- Leads coolant from a radiator's filler neck into a hose when the pressure cap opens at 0.9 bar, and back again as the engine cools. The hose ends in a vented bottle.
- Datum: the neck's axis and the top of the radiator's tank. The neck is aluminium, 30 mm in bore and 42 mm outside. It has a level hole of 8.1 mm, 11 mm above the tank.
- The cap's valve, 26 mm across, moves up and down inside the neck.
- The hose has 8 mm bore and is 14 mm outside. It begins 27 mm from the axis. Its clip sits from 31 to 40 mm.
- The cap's rim hangs down to 24 mm above the tank.
- Hot coolant; engine vibration.
- 1,500 a year.

A plain length of tube does this job. It is 8 mm outside, to suit the hose, and has a 1 mm wall. Even the cap's full 0.9 bar would stress it by only 0.09 x 3 / 1 = 0.27 MPa, so pressure doesn't set the wall. The 6 mm bore passes the slow flow of swelling coolant.

The tube is 30 mm long. The first 6 mm fill the neck's wall and end flush with its bore, where they can't catch the cap's valve. The hose covers the last 18 mm. Its clip then ends 5 mm before the tube does, so it always presses on metal.

I left the end without a bead. The line opens into a vented bottle and holds no lasting pressure, so the clip is enough.

The material is 6063 aluminium, which brazes well to the aluminium neck. The hole leaves 0.05 mm all round for the filler metal. The tube is sawn to length and deburred at both ends, so that it enters the hole and doesn't cut the hose. It needs no other shaping.

The model, in OpenSCAD:

```openscad
// Overflow nipple, drawn upright from its inner end.
// In place it lies level, 11 mm above the tank: z = 0 is 15 mm from the neck's axis, and z points outward.

$fn = 96;

BARB = 8;
OVERFLOW_NIPPLE = [30, 1];

eps = 0.01;

module tube(d, bore, length) {
    difference() {
        cylinder(d = d, h = length);
        translate([0, 0, -eps])
            cylinder(d = bore, h = length + 2 * eps);
    }
}

length = OVERFLOW_NIPPLE[0];
wall = OVERFLOW_NIPPLE[1];

tube(BARB, BARB - 2 * wall, length);
```
